The blower motor of a CO2 incubator stands in room air, and its shaft reaches down into the humid chamber. This part sits between the motor and the 4 mm steel plate that carries it, and keeps the gas in.

- Motor: 84 mm across, 1.4 kg, 25 W at 1,100 rpm. Its underside has four M4 threads, 12 mm deep, on a 60 mm circle.
- M4 × 30 screws come from below, through the plate, with thread lock on their threads and their heads bedded in silicone sealant.
- The 8 mm shaft runs through an 11 mm hole in the plate.
- It holds a PTFE shaft seal, 8 × 22 × 7 mm, and an O-ring, 30 × 2 mm, that seals against the plate.
- Little chamber heat should reach the motor.
- Below it: up to 60 °C in use, 82 °C in a fault, condensation, 200 Pa.
- Quantity: 400 a year.

Sealing a turning shaft asks for a seat that is round, and square to the plate. The spacer is therefore sawn from acetal bar and turned, with both seal seats and the lower face cut in one chucking. For 400 a year a mould isn't needed.

The shaft seal presses into a 21.92 mm seat, 0.08 mm under its own size. Round it, a recess of 34 mm, 1.6 mm deep, squeezes the 2 mm O-ring by a fifth. Above the seal a 12 mm bore leaves 2 mm round the shaft. The screws pass outside the O-ring, so it is the sealant under their heads that shuts their holes.

The disc matches the motor's 84 mm. Its height of 20 mm leaves 30 − 4 − 20 = 6 mm of screw in the motor, one and a half diameters. Acetal also conducts poorly: at about 0.3 W/mK, 40 K across 54 cm² and 20 mm passes 3.2 W.

The motor's torque is small, 25 W / 115 rad/s = 0.22 N m, so four screws in plain 5 mm holes are enough.

CAD program (build123d, mm):

```python
"""Motor spacer."""

from build123d import *

CUT = Mode.SUBTRACT
CLEAR = 5
MOTOR_D = 84
MOTOR_PCD = 60
MOTOR_SPACER = 20
SPACER_BORE = 12
SEAL_D = 22
SEAL_H = 7
RING_SEAT = (34, 1.6)
SEAL_SEAT = SEAL_D - 0.08


def ring(centre, d, count, start=0):
    return [centre * place for place in PolarLocations(d / 2, count, start).local_locations]


def rod(d, z0, z1, mode=Mode.ADD):
    with Locations((0, 0, (z0 + z1) / 2)):
        Cylinder(d / 2, abs(z1 - z0), mode=mode)


def holes(places, d, reach=10, within=Location()):
    with Locations(*[within.inverse() * p for p in places]):
        Cylinder(d / 2, 2 * reach, mode=CUT)


with BuildPart() as p:
    rod(MOTOR_D, 0, MOTOR_SPACER)
    rod(SPACER_BORE, 0, MOTOR_SPACER, CUT)
    rod(SEAL_SEAT, 0, SEAL_H, CUT)  # 8 x 22 x 7 shaft seal
    rod(RING_SEAT[0], 0, RING_SEAT[1], CUT)  # O-ring 30 x 2
    holes(ring(Pos(), MOTOR_PCD, 4, 45), CLEAR, MOTOR_SPACER)

result = p.part
```
